- Holds one end of an open toothed belt on a moving plate; one is needed for each belt end, 600 a year.
- Belt: HTD 3M, 15 wide, pitch 3, back down on the plate, teeth up.
- In the plate are two M4 threads, 25 apart across the belt, centred on it.
- Room along the belt: 20 mm. Above the belt: 10 mm.
- Pull: up to 250 N. The drive's peak is 125 N, reversing many times a minute, and the belt is pretensioned to about 125 N so that neither run goes slack. The belt must not creep.
- Other belt ends in the same machine need 1200 more pieces a year with the same grip.

Friction alone would let the belt creep under a reversing pull, so the clamp has to engage its teeth. Five grooves at a pitch of 3 mm would by themselves put 50 N of the 250 N on each tooth. Over a tooth's root of about 1.8 x 15 mm that is 1.9 N/mm² in shear, too much for rubber teeth to bear alone at every reversal, so the screws' squeeze has to take most of the pull. Tightened to 0.8 Nm, the two M4 screws press with about 1 kN each, and at a friction of 0.2 the belt's back holds 400 N. If the rubber settles until only half of that is left, the teeth have 50 N to take, 10 N each.

Milling those grooves into every piece would be slow. As a profile of 6063-T6 they come with the bar, and 1800 pieces a year can share the die. Each clamp is then a 34 mm length, sawn off, with two drilled holes.

The section is 18 x 6. Over the 1.1 mm grooves 4.9 mm of metal remain, to press evenly between the screws. The holes are 4.5 mm, 25 apart, and leave 2.75 mm between hole and belt edge on each side, so a screw can't nick the cords. Tumbling takes off the saw burrs before anodising.

The model, in build123d:

```python
"""X belt clamp."""

import math
from build123d import *

BELT_PITCH = 3
CLAMP = (18, 34, 6)
CLAMP_HOLES = 25
CLEAR = {3: 3.4, 4: 4.5, 5: 5.5, 6: 6.6, 8: 9}
Z = Vector(0, 0, 1)
SIDES = (1, -1)
CUT = Mode.SUBTRACT


def tangents(before, corner, after, radius):
    """Where an arc of that radius leaves and joins the two lines at a corner, and its middle."""
    a, b = (before - corner).normalized(), (after - corner).normalized()
    half = math.radians(a.get_angle(b)) / 2
    return corner + a * (radius / math.tan(half)), corner + (a + b).normalized() * (radius / math.sin(half) - radius), corner + b * (radius / math.tan(half))


def outline(plane, corners):
    """A closed sketch through corners (u, v), or (u, v, radius) where they are rounded."""
    points, edges, ends = [Vector(*c[:2]) for c in corners], [], []
    for k, corner in enumerate(corners):
        if corner[2:] and corner[2]:
            arc = tangents(points[k - 1], points[k], points[(k + 1) % len(points)], corner[2])
            edges.append(Edge.make_three_point_arc(*arc))
            ends.append((arc[0], arc[2]))
        else:
            ends.append((points[k], points[k]))
    edges += [Edge.make_line(a[1], b[0]) for a, b in zip(ends, ends[1:] + ends[:1]) if (a[1] - b[0]).length > 1e-6]
    return plane * Face(Wire(edges))


def prism(plane, corners, length, mode=Mode.ADD):
    extrude(outline(plane, corners), amount=length, dir=plane.z_dir, mode=mode)


def rods(points, way, d, length, mode=Mode.ADD):
    with Locations([Plane(origin=p, z_dir=way).location for p in points]):
        Cylinder(d / 2, length, align=(Align.CENTER, Align.CENTER, Align.MIN), mode=mode)


def holes(points, way, d, depth):
    rods(points, way, d, depth, CUT)


def clamp_section():
    """Teeth to suit the 3 mm belt, on z = 0."""
    a, teeth = CLAMP[0] / 2, []
    for k in range(round(CLAMP[0] / BELT_PITCH) - 1):
        u = BELT_PITCH * (k + 1) - a
        teeth += [(u - 1.1, 0), (u - 0.6, 1.1), (u + 0.6, 1.1), (u + 1.1, 0)]
    return [(-a, 0), *teeth, (a, 0), (a, CLAMP[2]), (-a, CLAMP[2])]


hole = CLEAR[4]

with BuildPart() as part:
    prism(Plane.XZ.offset(-CLAMP[1] / 2), clamp_section(), CLAMP[1])
    holes([(0, s * CLAMP_HOLES / 2, 0) for s in SIDES], Z, hole, CLAMP[2])

result = part.part
```
